Rotating body of a robot's drive wheel, with the motor inside it. Distances run from its open, inboard end.

- Tyre: rubber ring, 132 mm bore, 26 mm wide, from 23 to 49 mm; bonded on. Nothing may stand out beyond it.
- Magnet ring: steel-backed, 114 mm outside, from 6 to 30 mm; bonded in. It runs 0.5 mm from the fixed stator, whose coils reach to 31.5 mm.
- Bearing 6002 (32 mm outside, 9 mm wide), from 33 to 42 mm. Its outer ring turns with the hub. The fixed axle ends at 41.5 mm.
- Inboard cover: 126 mm across, with a 113.94 mm spigot 2.5 mm long, and six M3 screws on a 120 mm circle that reach 6 mm in.
- Loads: 125 N at the tyre, 375 N in shocks; 13 N m peak torque; 92 rpm.
- Wet-mopped floors: the outboard side must be closed.
- 1,000 a year.

The 0.5 mm gap at the magnets rules this part: magnet seat and bearing seat must share one axis. I turn the hub from aluminium bar and bore both seats in one chucking. The magnet ring brings its own steel, so the hub need not carry flux and can be light.

The magnet seat is 114 mm across and ends in a shoulder at 30 mm. Beyond it a 106 mm bore runs to 33 mm and clears the coils by 1.5 mm. The bearing seat is a press fit, because the load travels round the turning ring. Behind it a 25 mm relief, 1 mm deep, leaves 1.5 mm of room beyond the axle's tip.

The outboard face is closed, 3 mm thick at the middle, and lies 3 mm inside the tyre's edge. A 136 mm collar stops the tyre at 23 mm. At the open end the wall is 6 mm, just enough for six M3 threads, 8 mm deep.

The part in FreeCAD (millimetres):

```python
"""Hub."""

import math
import FreeCAD as App
import Part
from FreeCAD import Vector

BUTTON_D = 19
OUTLET_D = 16
LEAD_IN = 0.5
HUB_L = 46
HUB_R = 63
TYRE_SEAT_R = 66
TYRE_SEAT_Z = 23
TYRE_STOP_R, TYRE_STOP_W = 68, 2
MAGNET_R, MAGNET_Z, WINDING_ROOM_R, HUB_FLOOR = 57, (6, 30), 53, 33
OUTER_BEARING = (15, 32, 9, 20.4)
HUB_RELIEF_D, HUB_RELIEF = 25, 1
HUB_SCREW_R, HUB_SCREWS, HUB_THREAD, HUB_DRILL = 60, 6, 8, 10.5
HOUSING_PRESS = 0.02
PITCH = {3: 0.5, 4: 0.7, 5: 0.8, 6: 1, 8: 1.25, OUTLET_D: 1.5, BUTTON_D: 1}
FLIP = App.Rotation(Vector(1, 0, 0), 180)


def tan(degrees):
    return math.tan(math.radians(degrees))


def polar(r, degrees):
    return r * math.cos(math.radians(degrees)), r * math.sin(math.radians(degrees))


def ring_of(r, count, start=0):
    return [polar(r, start + 360 * k / count) for k in range(count)]


def turned(*outline):
    """A half section (radius, z), revolved about z."""
    points = [Vector(r, 0, z) for r, z in outline]
    section = Part.Face(Part.makePolygon(points + points[:1]))
    return section.revolve(Vector(0, 0, 0), Vector(0, 0, 1), 360)


def blind_thread(thread, length, drilled):
    """A tapped hole down from z = 0, and the core hole beyond it with the drill's point."""
    core = (thread - PITCH[thread]) / 2
    return turned((0, 0), (thread / 2, 0), (thread / 2, -length), (core, -length), (core, -drilled), (0, -drilled - core * tan(31)))


def hub_outside():
    """From the open end to the closed face."""
    c, stop = LEAD_IN, TYRE_SEAT_Z - TYRE_STOP_W
    return [(HUB_R, 0), (HUB_R, stop), (TYRE_STOP_R, stop), (TYRE_STOP_R, TYRE_SEAT_Z), (TYRE_SEAT_R, TYRE_SEAT_Z), (TYRE_SEAT_R, HUB_L - c), (TYRE_SEAT_R - c, HUB_L)]


def hub_inside():
    """From the open end down to the bearing's shoulder."""
    c, bearing, shoulder = LEAD_IN, (OUTER_BEARING[1] - HOUSING_PRESS) / 2, HUB_FLOOR + OUTER_BEARING[2]
    return [(MAGNET_R + c, 0), (MAGNET_R, c), (MAGNET_R, MAGNET_Z[1]), (WINDING_ROOM_R, MAGNET_Z[1]), (WINDING_ROOM_R, HUB_FLOOR),
            (bearing + c, HUB_FLOOR), (bearing, HUB_FLOOR + c), (bearing, shoulder), (HUB_RELIEF_D / 2, shoulder)]


hole, floor = blind_thread(3, HUB_THREAD, HUB_DRILL), HUB_FLOOR + OUTER_BEARING[2] + HUB_RELIEF
hub = turned(*hub_outside(), (0, HUB_L), (0, floor), (HUB_RELIEF_D / 2, floor), *hub_inside()[::-1])
for x, y in ring_of(HUB_SCREW_R, HUB_SCREWS):
    hub = hub.cut(hole.transformed(App.Placement(Vector(x, y, 0), FLIP).toMatrix()))

result = hub
Part.show(result)
```
